- Front half of a toy robot's left shoulder and upper arm; 100,000 a year.
- Datum: shoulder axis at the arm's inner face. x outward, z up; the halves meet on y = 0.
- Launcher: turns on the arm in an 18.2 mm bore, x −10.5 to −0.3.
- Torso: wall with a 13.4 mm hole, x −12.1 to −10.7, closed round the arm from front and back. It must hold the arm in.
- Detent: two springy bars 13.4 mm apart, x −19.7 to −14.7, to click every 30°.
- Elbow: centre at x 29.6, z −25.8, on an axis leaning 30° outward. Eight-sided neck, 10.6 mm across flats; 14.4 mm flange 5.5 mm above the centre. It must not turn.
- Back half: 2.6 mm tapping screws from behind at (11.5, 13) and (22.6, −13.7), reaching 5.4 mm past the seam, with 5.2 mm sockets 1 mm deep; a 2 mm pin at (5.5, −19).
- Load: 67 N sideways at the hand, 100 mm from the shoulder axis.

Splitting the arm front to back lets half the shoulder peg and half the elbow's socket form in one straight-opening mould. It is injection moulded in ABS with a 1.4 mm wall.

The peg steps down as its neighbours ask. An 18 mm journal carries the launcher and a 13.2 mm neck runs in the torso's hole. A 17.4 mm flange behind the wall holds the arm in. Twelve flats, 14 mm across, spread the detent's bars by 0.6 mm and click every 30°.

The neck is the weak spot. It is bored to 10 mm, so 67 × 100 / 151 mm³ = 44 MPa if it bends alone, about where ABS yields. A 23 mm thrust collar, 0.25 mm high, lets the arm lean on the launcher and share that load. This has to be tested.

At the elbow an eight-sided opening of 10.8 mm keys the neck. A rib ties the sleeve to the inner face. Two bosses with spigots take the screws.

The part in build123d (millimetres):

```python
"""Left upper arm front."""

import math
from bisect import bisect
from functools import cache
from itertools import accumulate
from build123d import *

def slope(angle):
    return math.tan(math.radians(angle))


def toward(start, length, angle):
    """The point at that length from start, angle degrees from the second axis toward the first."""
    return (start[0] + length * math.sin(math.radians(angle)), start[1] + length * math.cos(math.radians(angle)))


def box(u0, u1, v0, v1, r=0):
    return [(u0, v0, r), (u1, v0, r), (u1, v1, r), (u0, v1, r)]


def polygon(across_flats, sides=8):
    """A regular polygon with its corners on the axes, so that every flat has draft."""
    return [toward((0, 0), across_flats / 2 / math.cos(math.pi / sides), 360 * k / sides) for k in range(sides)]


SKIN_DRAFT, RIB_DRAFT = 1.5, 0.6
FIT = 0.1
LEAD_IN = 0.3
PILOT_D, CLEAR_D, BOSS_D = 2.1, 2.8, 5.2
WELL_D, WELL_WALL, SEAT_H = 5.4, 1.1, 2.6
SPIGOT_D, SPIGOT_H = 5.0, 1.0
PIN_D, PIN_H = 2.0, 2.5
FRONT = 1
BACK = -1
ACROSS = Plane.XZ  # parting of the arm's halves: (x, z), heights toward the front
ALONG = Plane.YZ  # square to the shoulder axis: (y, z), heights outward
FRAMES = {"trunk": Plane((0, 0, 0), (0, 0, 1), (0, -1, 0)), "leg": Plane((0, 0, 0), (0, 0, 1), (1, 0, 0)), "foot": ALONG, "shoulder": ACROSS}
ARM_X = 50.3
UPPER_ARM_SPREAD = 30
ELBOW_AT = (29.6, -25.8)
TORSO_WALL = 1.4
TORSO_SIDE = 39.6
PAULDRON = [(0, -26.3, 26.3, 26.2, 2), (2, -27.8, 26.3, 26.5, 2), (4.5, -28.6, 26.2, 26.3, 2), (8, -27, 25.8, 25.4, 2.05), (12.5, -21.3, 25.2, 23.2, 2.1), (17, -9.5, 24.3, 19, 2.2),
            (20.5, 0.5, 22.6, 14, 2.2), (22.8, 7, 20, 9, 2.2), (24.3, 11.5, 17, 4, 2.2)]
CREST_AT, CREST_R, CREST = (11.8, 19), 9.6, [(1, 32), (1, 21), (15.5, 8.5, 6), (23, 15), (23, 32)]
SLEEVE_AT, SLEEVE_ANGLE, SLEEVE = (20.8, -8), 14, [(-11, 0), (-11, 14.5), (0, 13.3, 0.8), (1.3, 0)]
UPPER_ARM_D, UPPER_ARM_L, UPPER_ARM_END = 19, 32, 3.6
PEG_D, PEG_WALL, PEG_NECK_D, PEG_BORE, DETENT_AF, DETENT_SIDES, DETENT_L = 18, 1.5, 13.2, 10, 14, 12, 6
ARM_SCREWS = [(11.5, 13), toward(ELBOW_AT, 14, -UPPER_ARM_SPREAD)]
ARM_WALL, ARM_PINS = 1.4, [(5.5, -19)]
ARMPIT_RIB = [(0.5, -11.4), (12.3, -19.8), (21.3, 5.4), (20.2, 5.8), (11.7, -18), (0.5, -10)]  # ties the sleeve to the inner face
DETENT_X = 30.6
DETENT_W = 5
THRUST_D, THRUST_H = 23, 0.25
ELBOW_AF = 10.6


def section(x, y0, y1, high, n, foot, draft, rake):
    """Half an outline across X at x: y0 to y1 wide at z = foot, rising to z = high. n: 2 an ellipse, 3 full, 6 nearly square."""
    y, half, tall = (y0 + y1) / 2, (y1 - y0) / 2, high - foot
    lean, up = min(draft * abs(tall), 0.6 * half), Vector(rake * abs(tall), 0, tall)
    turns = [k * math.pi / 400 for k in range(401)]
    rise = [math.sin(t) ** (2 / n) if 0 < k < 400 else 0 for k, t in enumerate(turns)]
    fine = [Vector(x, y + (half - lean * r) * math.copysign(abs(math.cos(t)) ** (2 / n), math.cos(t)), foot) + up * r for t, r in zip(turns, rise)]
    run = [0, *accumulate((b - a).length for a, b in zip(fine, fine[1:]))]
    spots = [(bisect(run, s := run[-1] * k / 12) - 1, s) for k in range(1, 12)]
    points = [fine[0], *(fine[i] + (fine[i + 1] - fine[i]) * ((s - run[i]) / (run[i + 1] - run[i])) for i, s in spots), fine[-1]]
    ways = [(Vector(0, -lean, 0) + up * way).normalized() * (run[-1] / 12) for way in (1, -1)]
    return Wire([Edge.make_spline(points, ways, parameters=list(range(13)), scale=False), Edge.make_line(fine[-1], fine[0])])


def even(rows, count):
    """Rows at even steps, on curves that pass through the given ones and never overshoot them."""
    steps = [math.hypot(b[0] - a[0], max(abs(v - u) for u, v in zip(a[1:4], b[1:4]))) for a, b in zip(rows, rows[1:])]
    rates = [[(v - u) / h for u, v in zip(a, b)] for a, b, h in zip(rows, rows[1:], steps)]
    slopes = [rates[0], *([2 * p * q / (p + q) if p * q > 0 else 0 for p, q in zip(a, b)] for a, b in zip(rates, rates[1:])), rates[-1]]
    out = []
    for i in range(count):
        s, k = i * sum(steps) / (count - 1), 0
        while k < len(steps) - 1 and s > steps[k]:
            s, k = s - steps[k], k + 1
        t, h = s / steps[k], steps[k]
        out.append([(1 + 2 * t) * (1 - t) ** 2 * a + t * (1 - t) ** 2 * h * p + t * t * (3 - 2 * t) * b + t * t * (t - 1) * h * q
                    for a, b, p, q in zip(rows[k], rows[k + 1], slopes[k], slopes[k + 1])])
    return out


def closed_end(rows, way, depth, inset):
    """The rows from one end on, with that end domed over depth, flat (0) or open (None)."""
    x, y0, y1, high, n = rows[0]
    if depth:
        y, x, depth = (y0 + y1) / 2, x + way * inset, way * (depth - inset)
        dome = (0.15, 0.3, 0.45, 0.6, 0.75, 0.87, 0.95, 1)
        return [(x + depth * (1 - math.sqrt(1 - f * f)), y + (y0 - y) * f, y + (y1 - y) * f, high * f, n) for f in dome] + rows[1:]
    x += way * (-abs(inset) if depth is None else inset)
    while way * (rows[1][0] - x) < 0.5:
        rows = rows[1:]
    return [tuple(u + (v - u) * (x - rows[0][0]) / (rows[1][0] - rows[0][0]) for u, v in zip(rows[0], rows[1]))] + rows[1:]


@cache
def body(rows, side, inset, frame, ends=(0, 0), count=18):
    """Half of a smooth, drafted body through rows (along, across from, across to, depth, fullness), on one side of its parting and a
    little past it. inset moves the skin inward."""
    near = lambda rs: [(rs[max(k - 1, 0)], rs[min(k + 1, len(rs) - 1)]) for k in range(len(rs))]
    moved = []
    for (x, y0, y1, high, n), (a, b) in zip(rows, near(rows)):
        shift = [inset * math.hypot(1, (b[i] - a[i]) / (b[0] - a[0])) for i in (1, 2, 3)]
        moved.append((x, y0 + shift[0], y1 - shift[1], high - shift[2], n))
    rows = even(closed_end(closed_end(moved, 1, ends[0], inset)[::-1], -1, ends[1], inset)[::-1], count)
    steep = [min(math.hypot(1, max(abs(b[1] - a[1]), abs(b[2] - a[2])) / (b[0] - a[0])), 4) for a, b in near(rows)]
    foot, rake = -side * (0.8 + 0.2 * inset), lambda k: slope(0.8) * (1 - 2 * k / (count - 1))
    return Solid.make_loft([FRAMES[frame] * section(x, y0, y1, side * high, n, foot, slope(SKIN_DRAFT) * steep[k], rake(k)) for k, (x, y0, y1, high, n) in enumerate(rows)])


def outline(corners, grow=0.0):
    """A face from corners (u, v) or (u, v, radius), grown outward. A radius that has no room shrinks to fit."""
    given, count = [Vector(c[0], c[1]) for c in corners], len(corners)
    hand = math.copysign(1, sum(a.cross(b).Z for a, b in zip(given, given[1:] + given[:1])))
    ways = [((p - given[k - 1]).normalized(), (given[(k + 1) % count] - p).normalized()) for k, p in enumerate(given)]
    points = [p + Vector(a.Y + b.Y, -a.X - b.X) * (hand * grow / (1 + a.dot(b))) for p, (a, b) in zip(given, ways)]
    halves = [math.acos(min(a.dot(b), 1)) / 2 for a, b in ways]
    radii = [max(c[2] + grow * math.copysign(1, hand * a.cross(b).Z), 0.2) if len(c) > 2 and c[2] else 0 for c, (a, b) in zip(corners, ways)]
    wants = [r * math.tan(half) for r, half in zip(radii, halves)]
    shares = [0.94 * (points[k] - points[k - 1]).length / (wants[k] + wants[k - 1] + 1e-9) for k in range(count)]
    stops, edges = [], []
    for k, (p, (a, b), half) in enumerate(zip(points, ways, halves)):
        leg = wants[k] * min(1, shares[k], shares[(k + 1) % count])
        stops.append((p - a * leg, p + b * leg, p + (b - a).normalized() * leg * math.tan(half / 2) if leg else None))
    for (start, end, middle), (following, _, _) in zip(stops, stops[1:] + stops[:1]):
        edges += [Edge.make_three_point_arc(start, middle, end)] if middle is not None else []
        edges.append(Edge.make_line(end, following))
    face = Face(Wire(edges))
    return face if face.normal_at().Z > 0 else -face


def prism(plane, corners, h0, h1, draft=0.0, grow=0.0):
    """The outline raised from height h0 to h1 over the plane; it widens by the draft on the way (narrows, if negative)."""
    faces = [plane.offset(h) * outline(corners, grow + slope(draft) * abs(h - h0)) for h in (h0, h1)]
    if not draft:
        return Solid.extrude(faces[0], plane.z_dir * (h1 - h0))
    return Solid.make_loft([f.outer_wire() for f in faces], ruled=True)


def post(plane, at, d, h0, h1, draft=0.0):
    """A round post or hole at (u, v), d across at height h0, widening by the draft toward h1."""
    base = Plane(plane.from_local_coords((*at, h0)), plane.x_dir, plane.z_dir * (h1 - h0))
    if not draft:
        return Solid.make_cylinder(d / 2, abs(h1 - h0), base)
    return Solid.make_cone(d / 2, d / 2 + slope(draft) * abs(h1 - h0), abs(h1 - h0), base)


def rib(plane, corners, side, start=-1.2, reach=36):
    """A rib or block that stands on a shell's inside and rises to the height start."""
    return prism(plane, corners, side * start, side * reach, RIB_DRAFT)


def turned(profile, origin, way, seam, inset=0.0):
    """The profile (along, radius) or (along, radius, corner radius), from axis to axis, revolved; it starts in the direction seam."""
    whole = [*profile, *((a, -r, *corner) for a, r, *corner in reversed(profile[1:-1]))]
    face = (outline(whole, -inset) & outline(box(-300, 300, 0, 300))).faces()[0]
    return Solid.revolve(Plane(origin, way, Vector(way).cross(Vector(seam))) * face, 360, Axis(origin, way))


def beyond(plane, side):
    """All that lies past the parting for the half on that side."""
    return prism(plane, box(-400, 400, -400, 400), 0, -side * 400)


def lead_in(plane, at, d, height, way, size=LEAD_IN):
    """The chamfer at the mouth of a bore that starts at that height and runs up (1) or down (-1)."""
    return post(plane, at, d + 2 * (size + 0.1), height - way * 0.1, height + way * (size + 0.1), -45)


def screw_bosses(plane, places, side):
    """Hollow bosses for tapping screws, from the parting to the skin."""
    return [post(plane, p, BOSS_D, -side * 3, side * 36, RIB_DRAFT) - post(plane, p, PILOT_D + 0.04, -side * 4, side * 37, -0.52) for p in places]


def spigots(plane, places, side):
    """The ends of the bosses, which enter the other half and locate it."""
    nose = side * (LEAD_IN - SPIGOT_H)
    return [post(plane, p, SPIGOT_D, side * 0.5, nose) + post(plane, p, SPIGOT_D, nose, -side * SPIGOT_H, -45) - post(plane, p, PILOT_D, side, -side * 2) for p in places]


def well_walls(plane, places, side):
    return [post(plane, p, WELL_D + 2 * WELL_WALL, -side * 3, side * 36, RIB_DRAFT) for p in places]


def wells(plane, places, side):
    """For each screw: the well for its head, the clearance hole and the socket for the other half's spigot."""
    steps = [(WELL_D, SEAT_H, 40, RIB_DRAFT), (CLEAR_D, -1, SEAT_H + 1, 0), (SPIGOT_D + 2 * FIT, -1, SPIGOT_H, 0)]
    return [post(plane, p, d, side * h0, side * h1, draft) for p in places for d, h0, h1, draft in steps] + [lead_in(plane, p, SPIGOT_D + 2 * FIT, 0, side) for p in places]


def pin_sockets(plane, places, side):
    return [post(plane, p, PIN_D + 2.3, -side * 3, side * 36, RIB_DRAFT) - post(plane, p, PIN_D + 0.22, -side * 4, side * 37, -0.52) - lead_in(plane, p, PIN_D + 0.15, 0, side) for p in places]


def pin_posts(plane, places, side):
    return [post(plane, p, PIN_D + 0.8, -side * 3, side * 36, RIB_DRAFT) for p in places]


def pins(plane, places, side):
    return [post(plane, p, PIN_D, side * 0.5, -side * PIN_H, -1) for p in places]


def fixings(plane, screws, dowels, side, heads):
    """What stands inside a half shell to join it to the other: wells and pins on the side of the screw heads, else bosses and sockets."""
    if side == heads:
        return well_walls(plane, screws, side) + pin_posts(plane, dowels, side)
    return screw_bosses(plane, screws, side) + pin_sockets(plane, dowels, side)


def finish_fixings(shell, plane, screws, dowels, side, heads):
    """The shell with its screw wells and pins, or with its spigots."""
    with BuildPart() as half:
        add(shell)
        if side == heads and screws:
            add(wells(plane, screws, side), mode=Mode.SUBTRACT)
        add(pins(plane, dowels, side) if side == heads else spigots(plane, screws, side))
    return half.part


UP_THE_ARM = Vector(-math.sin(math.radians(UPPER_ARM_SPREAD)), 0, math.cos(math.radians(UPPER_ARM_SPREAD)))
ELBOW = Plane((ELBOW_AT[0], 0, ELBOW_AT[1]), (0, 1, 0), UP_THE_ARM)  # square to the upper arm, through the elbow


def shoulder_peg(side, inset):
    """Thrust collar and journal for the launcher, neck and flange for the torso's wall, and twelve flats for the detent ring."""
    wall, seam = ARM_X - TORSO_SIDE, (0, side, 0)
    flats = ARM_X - DETENT_X - DETENT_W - 0.3
    if inset:
        return [turned([(-3, 0), (-3, PEG_D / 2 - PEG_WALL), (wall - 3, PEG_D / 2 - PEG_WALL), (wall - 2, PEG_BORE / 2), (flats + DETENT_L + 1, PEG_BORE / 2), (flats + DETENT_L + 1, 0)], (0, 0, 0), (-1, 0, 0), seam)]
    inside = wall + TORSO_WALL + 0.15
    round_part = turned([(-1, 0), (-1, THRUST_D / 2), (THRUST_H - 0.1, THRUST_D / 2), (THRUST_H, PEG_D / 2), (wall - 0.9, PEG_D / 2), (wall - 0.4, PEG_D / 2 - 0.5), (wall - 0.2, PEG_NECK_D / 2), (inside - 0.05, PEG_NECK_D / 2),
                         (inside + 0.07, PEG_D / 2 - 0.3), (flats - 0.2, PEG_D / 2 - 0.3), (flats + 0.3, 0)], (0, 0, 0), (-1, 0, 0), seam)
    nose = turned([(inside + 1, 0), (inside + 1, 9), (flats + DETENT_L - 2.9, 9), (flats + DETENT_L - 0.4, 6.5), (flats + DETENT_L, 0)], (0, 0, 0), (-1, 0, 0), seam)
    return [round_part, prism(ALONG, polygon(DETENT_AF, DETENT_SIDES), 0, -30) & nose]


@cache
def upper_arm_form(side, inset):
    seam, r, out = (0, side, 0), UPPER_ARM_D / 2, Vector(math.cos(math.radians(SLEEVE_ANGLE)), 0, -math.sin(math.radians(SLEEVE_ANGLE)))
    with BuildPart() as form:
        add(body(tuple(PAULDRON), side, inset, "shoulder", count=14))
        # The crest over the top of the shoulder
        crest = ACROSS * Pos(*CREST_AT) * Face(Wire.make_circle(CREST_R - inset)).rotate(Axis.Z, -90)
        add(Solid.revolve(crest, side * 85, Axis.X).rotate(Axis.X, -side * 5) & prism(ACROSS, CREST, side * 30, -side * 5, 3, -inset - 0.4))
        add(turned(SLEEVE, (SLEEVE_AT[0], 0, SLEEVE_AT[1]), out, seam, inset))
        add(turned([(UPPER_ARM_END - 0.35, 0), (UPPER_ARM_END + 0.15, r - 0.2), (UPPER_ARM_L / 2, r + 0.4, 100), (UPPER_ARM_L, r - 0.8), (UPPER_ARM_L + 1, 0)], ELBOW.origin, UP_THE_ARM, seam, inset))
        add(shoulder_peg(side, inset))
        if not inset:
            add(beyond(ACROSS, side), mode=Mode.SUBTRACT)
    return form.part


def elbow_opening():
    return prism(ELBOW, polygon(ELBOW_AF + 2 * FIT), 0, UPPER_ARM_END + 3)


@cache
def upper_arm_half(side):
    with BuildPart() as room:
        add(upper_arm_form(side, ARM_WALL))
        add(beyond(ACROSS.offset(-side * 0.7), side), mode=Mode.SUBTRACT)
        add(fixings(ACROSS, ARM_SCREWS, ARM_PINS, side, BACK), mode=Mode.SUBTRACT)
        add(rib(ACROSS, ARMPIT_RIB, side, reach=27), mode=Mode.SUBTRACT)
    with BuildPart() as shell:
        add(upper_arm_form(side, 0))
        add(room.part, mode=Mode.SUBTRACT)
        add(elbow_opening(), mode=Mode.SUBTRACT)
    return finish_fixings(shell.part, ACROSS, ARM_SCREWS, ARM_PINS, side, BACK)


result = upper_arm_half(FRONT)
```
